One end of a T5 toothed belt, 10 mm wide with a 1 mm back and teeth 1.2 mm high, 2.65 mm wide at the root and 1.8 mm at the tip, must be held in a sliding end plate against 165 N, at no more than 24 N a tooth. The plate is 15 mm thick and 29 mm high, may be drilled from its top, and has a window 10.5 mm high: the belt's back lies on its flat side, and the opposite side is a 5.25 mm radius centred 4.75 mm from that flat. Toward the drive, the holder and whatever presses the belt into it may run on into a channel that reaches from 2 mm behind the belt's back to 5.5 mm in front of it, and from 7.5 mm above the belt's middle to 15 mm below; 300 a year, indoors.

At 24 N a tooth, 165 N needs seven teeth with hardly any reserve. Eight carry 21 N each and make the piece 40 mm long. The window holds only three of them, so the other five lie on a flat tail that runs into the channel.

The shank is a D, 10.4 mm high, which fills the window beside the belt and keeps its back on the flat. The tail is 4 mm thick and clears the channel wall by 0.5 mm. Below the belt it widens into a keel, down to 13.5 mm, with a rebate and two countersunk M3 holes for a clamp.

The grooves are 1.25 mm deep, 0.05 mm more than the teeth, so the belt rests on its land. Two 2.5 mm cross-holes for pins stand one belt pitch apart, between the grooves, where there is most metal.

Brass C360 mills to clean grooves and needs no coating.

The model, in build123d:

```python
"""Belt anchor."""

from build123d import *

CLEARANCE = {3: 3.4, 4: 4.5, 5: 5.5}
SINK_D = 6.8
FINE_LEAD_IN = 0.3
PLATE_T = 15
BELT_PITCH = 5
BELT_BACK = 1
BELT_X = 6  # the belt's back, from the drive's axis, as are WINDOW_X, ANCHOR_X and ANCHOR_PIN_X
WINDOW_X = 10.75
ANCHOR_H, ANCHOR_TEETH = 10.4, 8
ANCHOR_L = ANCHOR_TEETH * BELT_PITCH
ANCHOR_X = BELT_X + BELT_BACK  # its teeth's tips
ANCHOR_FLAT = WINDOW_X - ANCHOR_X  # from there to the middle of the shank's round
ANCHOR_GROOVE = (2.8, 1.9, 1.25)  # wide at the top, wide at the root, deep
TAIL_T, TAIL_NOSE, KEEL_LOW, KEEL_R = 4, 2, 13.5, 2.5  # the keel hangs under the belt and takes the clamp's screws
CLAMP_L = ANCHOR_L - PLATE_T
CLAMP_MIDDLE = ANCHOR_L - CLAMP_L / 2
CLAMP_SCREWS = [(-5, -9), (5, -9)]  # M3
ANCHOR_PIN_D = 2.5
ANCHOR_PIN_X = 9
ANCHOR_PIN_YS = (BELT_PITCH, 2 * BELT_PITCH)  # from the plate's inner face


def anchor_outline():
    """A toothed piece from its back: x runs from the belt's end toward the drive, and +y is up."""
    h, keel = ANCHOR_H / 2, PLATE_T + KEEL_R
    with BuildSketch() as outline:
        Polygon((0, h), (0, -h), (keel, -h), (keel, -KEEL_LOW), (ANCHOR_L, -KEEL_LOW), (ANCHOR_L, h - TAIL_NOSE), (ANCHOR_L - TAIL_NOSE, h), align=None)
        fillet(outline.vertices().sort_by_distance((keel, -h, 0))[0], KEEL_R)
    return outline.sketch


def shank_section():
    """The D that fills a window beside the belt, in the plane of the shank's end."""
    with BuildSketch(Plane.YZ) as section:
        with BuildLine():
            Polyline((-ANCHOR_H / 2, ANCHOR_FLAT), (-ANCHOR_H / 2, 0), (ANCHOR_H / 2, 0), (ANCHOR_H / 2, ANCHOR_FLAT))
            ThreePointArc((ANCHOR_H / 2, ANCHOR_FLAT), (0, ANCHOR_FLAT + ANCHOR_H / 2), (-ANCHOR_H / 2, ANCHOR_FLAT))
        make_face()
    return section.sketch


def toothed_piece(shank_l):
    """The anchor without its pin holes. The teeth's tips are z = 0."""
    top, root, depth = ANCHOR_GROOVE
    with BuildPart() as piece:
        extrude(shank_section(), shank_l, dir=(1, 0, 0))
        chamfer(piece.edges().group_by(Axis.X)[0], FINE_LEAD_IN)
        with BuildSketch():
            add(anchor_outline())
            Rectangle(2 * shank_l, 2 * KEEL_LOW, mode=Mode.SUBTRACT)
        extrude(amount=TAIL_T)
        # A rebate in the keel for the clamp's heel, and a groove for each belt tooth
        with Locations((0, -ANCHOR_H / 2, 0)):
            Box(ANCHOR_L, KEEL_LOW, depth, align=(Align.MIN, Align.MAX, Align.MIN), mode=Mode.SUBTRACT)
        with BuildSketch(Plane.XZ):
            with Locations(*[((k + 0.5) * BELT_PITCH, 0) for k in range(ANCHOR_TEETH)]):
                Polygon((-top / 2, 0), (top / 2, 0), (root / 2, depth), (-root / 2, depth), align=None)
        extrude(amount=ANCHOR_H, both=True, mode=Mode.SUBTRACT)
        with Locations(*[(CLAMP_MIDDLE + x, y, TAIL_T) for x, y in CLAMP_SCREWS]):
            CounterSinkHole(CLEARANCE[3] / 2, SINK_D / 2, counter_sink_angle=90)
    return piece.part


with BuildPart() as anchor:
    add(toothed_piece(PLATE_T))
    with Locations(*[Plane((PLATE_T - y, ANCHOR_H / 2, ANCHOR_PIN_X - ANCHOR_X), z_dir=(0, 1, 0)) for y in ANCHOR_PIN_YS]):
        Hole(ANCHOR_PIN_D / 2, ANCHOR_H + 1)

result = anchor.part
```
